Each machine has four places where a shaft meshes with an internal ring gear in a wheel, running in pool water. 120,000 pinions are needed a year.

Datum: shaft axis, z from the hull's side outward.

- Ring gear: 72 teeth, module 2, 20°, profile shift 0.3, from z = 2 to 18. Centre distance 58 mm. Wanted ratio 72:14.
- Shaft: stainless, 8 mm, ending at z = -4, with two flats 6 mm apart over its last 13.7 mm and an M4 thread 9 mm deep in its end.
- A bearing in the hull's wall ends at z = 3.5. Its bore is 15.15 mm there and narrows inward by 0.6° a side. It is to carry the side load.
- Load at the teeth: 49 N rated, 97 N peak, both ways, up to 111 rpm.
- Fitted and removed from outside.
- No grease; some grit.

Teeth and journal both run wet and ungreased, which suits acetal. At this number the gear is injection moulded.

It has 14 teeth, 10.5 mm wide, from z = 4 to 14.5. At peak load the bending stress is about 97/(10.5 × 2 × 0.35) = 13 MPa. The profile shift of 0.3 matches the ring and thickens the tooth roots.

The hub is the journal: 14.8 mm at the teeth, tapered like the bearing's bore, with about 0.36 mm of play. It starts right behind the teeth, so the load hardly overhangs.

The seat grips 13.5 mm of the shaft. Two core pins meet in its middle and leave a waist 0.06 mm under the shaft's size, which takes out the rattle. An M4 screw tightens against the shaft's end, and its head overlaps the seat at the flats and keeps the pinion on. A recess 18.5 mm across cores out the toothed end, with about 2.8 mm of wall left under the teeth, and the driver goes in through it.

CAD program (FreeCAD, mm):

```python
"""Pinion. Its seat is drafted from both ends to a tight waist. The screw's head keeps it on, and is tightened against the shaft's end."""

import FreeCAD as App
import Part
from FreeCAD import Vector
import math

SIDES = (-1, 1)  # the two flats, toward -x and +x
SIDE_X = 155  # outer face of the chassis; wheel parts count their z from here
MODULE = 2
PINION_TEETH = 14
SHIFT = 0.3
BACKLASH = 0.36
PINION_Z = (4, 14.5)
PINION_HUB = 14.8
PINION_GRIP = 13.5
SHAFT_D, SHAFT_FLAT, SHAFT_END = 8, 3, 151  # motor and brush shafts; a flat's distance from the axis
LEAST = 0.6  # draft of seats and cored holes


def polar(radius, angle):
    return Vector(radius * math.cos(math.radians(angle)), radius * math.sin(math.radians(angle)), 0)


def drafted(wire, start, end, draft=1.0):
    """A function that gives a wire for an inset, extruded from start to end; it narrows toward end by the draft."""
    inset = abs(end - start) * math.tan(math.radians(draft))
    return Part.makeLoft([wire(0).translated(Vector(0, 0, start)), wire(inset).translated(Vector(0, 0, end))], True, True)


def cone(d, start, end, draft=1.0):
    """A round boss or hole of diameter d at start, which narrows toward end."""
    height = abs(end - start)
    return Part.makeCone(d / 2, d / 2 - height * math.tan(math.radians(draft)), height, Vector(0, 0, start), Vector(0, 0, math.copysign(1, end - start)))


def double_flat(d, flat):
    """The outline of a shaft with two opposite flats, for drafted()."""
    def wire(inset):
        r, f = d / 2 - inset, flat - inset
        half = math.sqrt(r * r - f * f)
        edges = []
        for s in SIDES:
            edges += [Part.LineSegment(Vector(s * f, -s * half, 0), Vector(s * f, s * half, 0)).toShape(),
                      Part.Arc(Vector(s * f, s * half, 0), Vector(0, s * r, 0), Vector(-s * f, s * half, 0)).toShape()]
        return Part.Wire(edges)
    return wire


def spline(points):
    curve = Part.BSplineCurve()
    curve.interpolate(Points=points, Parameters=[float(k) for k in range(len(points))])
    return curve.toShape()


def gear(teeth, root, tip, play):
    """The outline of involute teeth at 20 degrees, with one tooth on +x, for drafted()."""
    pressure = math.radians(20)
    pitch = MODULE * teeth / 2
    base = pitch * math.cos(pressure)
    thick = MODULE * (math.pi / 2 + 2 * SHIFT * math.tan(pressure)) + play

    def involute(r):
        a = math.acos(min(base / r, 1))
        return math.tan(a) - a

    def wire(inset):
        low, high, edges = root - inset, tip - inset, []
        radii = [low + (high - low) * k / 4 for k in range(5)]
        halves = [math.degrees(thick / 2 / pitch + involute(pitch) - involute(r) - inset / base) for r in radii]
        step = 360 / teeth
        for k in range(teeth):
            mid = 360 * k / teeth
            up = [polar(r, mid - half) for r, half in zip(radii, halves)]
            down = [polar(r, mid + half) for r, half in zip(radii, halves)]
            edges += [spline(up),
                      Part.Arc(up[-1], polar(high, mid), down[-1]).toShape(),
                      spline(down[::-1]),
                      Part.Arc(down[0], polar(low, mid + step / 2), polar(low, mid + step - halves[0])).toShape()]
        return Part.Wire(edges)
    return wire


def socket(section, floor, mouth, play=0.04):
    """A moulded seat for a shaft's flatted end; it opens from its floor."""
    return drafted(section(SHAFT_D + play, SHAFT_FLAT + play / 2), floor, mouth, -LEAST)


pitch_r, end = MODULE * PINION_TEETH / 2, SHAFT_END - SIDE_X
pinion = drafted(gear(PINION_TEETH, pitch_r - MODULE * (1.25 - SHIFT), pitch_r + MODULE * (1 + SHIFT), -BACKLASH / 2), *PINION_Z, 0.55)
hub = cone(PINION_HUB, PINION_Z[0], end - PINION_GRIP, LEAST)
hub = hub.makeChamfer(0.5, [e for e in hub.Edges if abs(e.CenterOfMass.z - (end - PINION_GRIP)) < 0.01])
pinion = pinion.fuse(hub)
pinion = pinion.cut(cone(18.5, PINION_Z[1], 7, 1))
pinion = pinion.cut(cone(9, 7, end, 1))
for mouth in (end, end - PINION_GRIP):
    pinion = pinion.cut(socket(double_flat, end - PINION_GRIP / 2, mouth, -0.06))

result = pinion
Part.show(result)
```
